Harness belts are screwed to the back plate of a wearable robot, and their screw heads would press on the wearer's ribs. This part covers them on one side; the mirrored place on the other side must take the same part, so 100 are needed a year. From the middle of the plate and the hip axis, the screws stand at (92, 224), (92, 248) and (100, 305) mm. Each has a washer of 12 mm and rises 3.2 mm above the webbing. A back pad ends 72 mm out, its face 12 mm off the plate, and a shoulder pad begins 474 mm up. The webbing is 1.5 mm thick. The pad must come off to reach the screws.

The heads should lie sunk, not just covered. Three holes of 14 mm clear the 12 mm washers, and a pad 10 mm thick leaves the heads almost 7 mm below its face. On 1.5 mm of webbing it stands 11.5 mm off the plate, nearly level with the back pad.

It is a strip 39 mm wide and 262 mm long. It starts 1 mm beside the back pad, ends 4 mm below the shoulder pad and carries on the cushion past the screws, so the ribs meet no edge there.

The holes go right through and both faces are alike. Turned over, the pad fits the other side, which saves a second shape.

It is cut from spacer mesh, with corners of radius 12, and held by hook-and-loop tape.

The model, in CadQuery:

```python
"""Side pad."""

import cadquery as cq

BOLSTER_T, HEAD_ROOM = 10, 14  # pads over the harness's screws, and their holes for the heads
SHOULDER_X = 84
CHEST_Y = 236
WAIST_Y = 88
SIDE_Y = 305
HARNESS_SCREWS = [(s * x, y) for x, y in ((SHOULDER_X, 486), (SHOULDER_X, 506), (92, CHEST_Y + 12), (92, CHEST_Y - 12), (100, SIDE_Y), (32, WAIST_Y + 15), (32, WAIST_Y - 15)) for s in (1, -1)]

x0 = 73
y0 = 208
x1 = 112
y1 = 470

cushion = (
    cq.Workplane("XY", origin=(x0, y0, 0))
    .box(x1 - x0, y1 - y0, BOLSTER_T, centered=False)
    .edges("|Z")
    .fillet(12)
    .copyWorkplane(cq.Workplane("XY"))
    .pushPoints([(x, y) for x, y in HARNESS_SCREWS if x0 < x < x1 and y0 < y < y1])
    .circle(HEAD_ROOM / 2)
    .cutBlind(BOLSTER_T)
)

result = cushion
```
